Background: a gearmotor drives two chains, and it must be moved to tension them. Design the part that carries it on a flat wall.

Datum: the gearbox axis at its lowest working position.
- Gearbox face: 50 mm pilot, four M6 threads on a 70 mm circle at 45 degrees. The gearbox passes through a 90 mm wide opening in the wall.
- Wall: four M8 studs at ±58 across and ±35 up, with nuts on 23 mm washers.
- Travel: 8 mm up for wear, 3 mm to each side to even out the chains.
- A cam below bears on the part's lower edge, 55 mm under the axis.
- The chain's pin ends pass 10.5 mm from the wall.
- Peak torque 60 N m, chain pull 2.3 kN.
- 40 a year.

The chain leaves 10.5 mm for plate and screw heads. I use 6 mm 6061 and countersink the four M6 screws, which keeps 4.5 mm free; button heads would leave about 1 mm.

The studs pass through openings 14 mm wide and 20 high, set 3 mm low. That gives 3 mm to each side and 9 mm up, so the cam's travel ends before the slot does. Their corners have the stud's own 4 mm radius.

The outline, 144 x 104 mm, follows from the slots: 7 mm of metal remains outside each. The lower edge is straight for the cam. Laser cutting gives the outline and slots, but the 50 mm pilot is bored, since it centres the gearbox.

CAD program (FreeCAD, mm):

```python
"""Motor plate."""

import math
import FreeCAD as App
import Part
from FreeCAD import Vector

PILOT_D = 50
MOTOR_PCD = 70
SLIDE_T, SLIDE_W, SLIDE_Z, SLIDE_STUDS, SLIDE_SLOT, SLIDE_DROP = 6, 144, (-55, 49), (58, 35), (14, 20), 3
CLEAR = {3: 3.4, 4: 4.5, 5: 5.5, 6: 6.6, 8: 9, 10: 11}
COUNTERSUNK = {5: (11.2, 3), 6: (13.4, 4)}  # ISO 10642: head, key
STUD_D = 8
LEAD_IN = 0.5
UP, DOWN = Vector(0, 0, 1), Vector(0, 0, -1)


def polar(radius, angle):
    return radius * math.cos(math.radians(angle)), radius * math.sin(math.radians(angle))


def ring_of(count, radius, first=0):
    return [polar(radius, first + k * 360 / count) for k in range(count)]


def about(centre, spots):
    return [(centre[0] + u, centre[1] + v) for u, v in spots]


def rounds(spots, d, length):
    return [Part.makeCylinder(d / 2, length, Vector(x, y, 0)) for x, y in spots]


def blocks(spots, w, h, length, r):
    """Rectangular pads with corners of radius r."""
    pads = []
    for x, y in spots:
        box = Part.makeBox(w, h, length, Vector(x - w / 2, y - h / 2, 0))
        corners = [e for e in box.Edges if e.BoundBox.ZLength > length / 2]
        pads.append(box.makeFillet(r, corners))
    return pads


def countersinks(z, direction, spots, d, rim):
    """Cones of 90 degrees that go down from a plane, from the diameter rim to the hole d."""
    return [Part.makeCone(rim / 2, d / 2, (rim - d) / 2, Vector(x, y, z), direction) for x, y in spots]


MOTOR_SCREWS = ring_of(4, MOTOR_PCD / 2, 45)
SLIDE_SPOTS = [(a * SLIDE_STUDS[0], b * SLIDE_STUDS[1]) for a in (-1, 1) for b in (-1, 1)]


def motor_plate_blank(stock):
    plate = blocks([(0, sum(SLIDE_Z) / 2)], SLIDE_W, SLIDE_Z[1] - SLIDE_Z[0], SLIDE_T, 6)[0]
    plate = plate.cut(rounds([(0, 0)], PILOT_D - 2 * stock, SLIDE_T))
    plate = plate.cut(rounds(MOTOR_SCREWS, CLEAR[6], SLIDE_T))
    return plate.cut(blocks(about((0, -SLIDE_DROP), SLIDE_SPOTS), *SLIDE_SLOT, SLIDE_T, STUD_D / 2))


part = motor_plate_blank(0)
part = part.cut(countersinks(SLIDE_T, DOWN, MOTOR_SCREWS, CLEAR[6], COUNTERSUNK[6][0]))
part = part.cut(countersinks(0, UP, [(0, 0)], PILOT_D, PILOT_D + 2 * LEAD_IN))

result = part
Part.show(result)
```
